The front end of a 32 mm air cylinder must guide the rod, seal it and stop the piston. Heights are from the shoulder where the bore widens to 34 mm; up is outward.

- A DIN 472-34 retaining ring sits in a groove that starts at +4.8. Its lugs reach in to 24.7 diameter.
- A cover sheet lies from +8.3 to +9.8, with a 22.3 hole round the rod.
- Rod: 15.95, ground and chromed, with some side load. A sintered bush of 16 × 18 × 6 and a seal ring of 15.6 × 1.78 are available.
- The piston must stop at −1.7, pressing with up to 483 N.
- Air enters through a 2 mm hole in the bore wall at −1.8, and must reach the piston from rest.
- 0.6 MPa, no oil.
- Yearly need: 1,200.

Bush bore, seal grooves and outer seat have to be concentric, so the collar is turned from 6061-T6 with all of them cut in one chucking, then anodised.

The flange is 33.9 across and 4.8 thick, and fills the space from shoulder to retaining ring. Its O-ring groove has a 31.6 floor, so a 1.5 mm cord is squeezed 20% in the 34 seat.

Below the shoulder a nose 26 across reaches down 1.7 to stop the piston. It leaves a 3 mm wide ring of space to the bore, where the air hole opens.

Above the flange a boss 22 across passes inside the ring's lugs and into the sheet's hole. It gives the length for the bush in the lower 6 mm and the rod seal above it. The seal's groove is 19.1 across, a squeeze of about 11%, which keeps drag down.

The part in CadQuery (millimetres):

```python
"""Rod collar. z = 0 is the nose, the piston's front stop."""

import cadquery as cq

EDGE = 0.3  # broken edge
SEAT_D = 34  # the collar's seat in the bore
SLIP = 0.1  # play of a spigot in its seat, before anodising
STATIC_DEPTH, STATIC_W = 1.2, 2.15  # groove of the flange's O-ring
NOSE_D, NOSE_L, FLANGE_L, BOSS_D, BOSS_L = 26, 1.7, 4.8, 22, 4.5
COLLAR_L = NOSE_L + FLANGE_L + BOSS_L
COLLAR_GROOVE_Z = NOSE_L + 1.4
ROD_BUSH_OD, ROD_BUSH_L, COLLAR_BORE = 18, 6, 16.3
ROD_GROOVE_D, ROD_GROOVE_W, ROD_GROOVE_Z = 19.1, 2.5, 7.1


def half_section(points):
    """The half section of a round piece, from (radius, z) corners."""
    return cq.Workplane("XZ").polyline(points).close()


def groove(r_top, r_floor, z, width):
    """The four corners of a groove in a half section, in the order of rising z."""
    return [(r_top, z), (r_floor, z), (r_floor, z + width), (r_top, z + width)]


r, top, seat, bore = (SEAT_D - SLIP) / 2, NOSE_L + FLANGE_L, ROD_BUSH_OD / 2, COLLAR_BORE / 2
section = half_section([
    (seat + EDGE, 0), (NOSE_D / 2 - EDGE, 0), (NOSE_D / 2, EDGE), (NOSE_D / 2, NOSE_L), (r - EDGE, NOSE_L), (r, NOSE_L + EDGE),
    *groove(r, SEAT_D / 2 - STATIC_DEPTH, COLLAR_GROOVE_Z, STATIC_W),
    (r, top), (BOSS_D / 2, top), (BOSS_D / 2, COLLAR_L - EDGE), (BOSS_D / 2 - EDGE, COLLAR_L), (bore, COLLAR_L),
    *reversed(groove(bore, ROD_GROOVE_D / 2, ROD_GROOVE_Z, ROD_GROOVE_W)),
    (bore, ROD_BUSH_L), (seat, ROD_BUSH_L), (seat, EDGE)])
collar = section.revolve(360, (0, 0, 0), (0, 1, 0))

result = collar
```
